- A drone stands nose up on four tube legs. This part stays in the wing and holds one leg, which the crew must be able to change with a screwdriver.
- Datum: the sleeve's upper end; distances run down toward the ground.
- Wing fitting: a 14.2 mm bore, open along its lower side and from 46 mm on along its upper side too, holds the first 58 mm. Two 3 mm pins cross it along the span at 8 and 42 mm, 1.5 mm off the axis toward the wing's upper face.
- The wing's trailing edge is at 109 mm, and the ground at 355 mm.
- Leg: 12 mm tube, 1 mm wall, its top at 82 mm. One 2.2 mm tapping screw enters from the upper face, 25 mm below the leg's top.
- Load: 162 N along the leg and 50 N sideways at the ground.
- Mud, rain, sun.
- 240 a year.

The fitting's bore calls for a 14 mm tube. I take 6061-T6 with a 2 mm wall, sawn to 132 mm, so that it carries the leg 23 mm past the trailing edge and keeps side knocks off the thin skins.

The lower 50 mm is drilled out to 12.1 mm for the leg. The drill's cone stays at the bottom of the seat. The leg stands on it, so the screw doesn't carry the landing.

Two sections are weakest. Where the seat begins, 50 N × 273 mm = 13.7 N m acts on 119 mm³, or 115 MPa. At the lower pin, 15.7 N m acts on about 137 mm³, again 115 MPa. The alloy yields at about 240 MPa.

The 3.1 mm pin holes and the 2.4 mm screw hole are drilled in one jig. The screw hole goes through the upper wall only, as the thread is in the leg. Paint finishes it.

CAD program (FreeCAD, mm):

```python
"""Leg sleeve. Pinned and bonded in the hardpoint; z runs aft, and -y is the wing's upper face."""

import math
import FreeCAD as App
import Part
from FreeCAD import Vector

LEG_SLEEVE_D, LEG_SLEEVE_WALL, LEG_SLEEVE_LENGTH = 14, 2, 132
LEG_BORE, LEG_SEAT, LEG_SCREW = 12.1, 50, 25  # bore and its depth in the sleeve, the screw from the leg's top
PIN_HOLE = 3.1
LEG_PINS = (8, 42)
LEG_PIN_UP = 1.5
FAR, DRILL_POINT = 100, math.tan(math.radians(31))


def make_tube(diameter, wall, length):
    tube = Part.makeCylinder(diameter / 2, length)
    return tube.cut(Part.makeCylinder(diameter / 2 - wall, length))


sleeve = make_tube(LEG_SLEEVE_D, LEG_SLEEVE_WALL, LEG_SLEEVE_LENGTH)

seat_z = LEG_SLEEVE_LENGTH - LEG_SEAT  # the leg stands on the drill's cone
point = LEG_BORE / 2 * DRILL_POINT
sleeve = sleeve.cut(Part.makeCylinder(LEG_BORE / 2, LEG_SEAT, Vector(0, 0, seat_z)))
sleeve = sleeve.cut(Part.makeCone(0, LEG_BORE / 2, point, Vector(0, 0, seat_z - point)))
sleeve = sleeve.cut(Part.makeCylinder(1.2, FAR, Vector(0, 0, seat_z + LEG_SCREW), Vector(0, -1, 0)))

for z in LEG_PINS:
    sleeve = sleeve.cut(Part.makeCylinder(PIN_HOLE / 2, FAR, Vector(-FAR / 2, -LEG_PIN_UP, z), Vector(1, 0, 0)))

result = sleeve
Part.show(result)
```
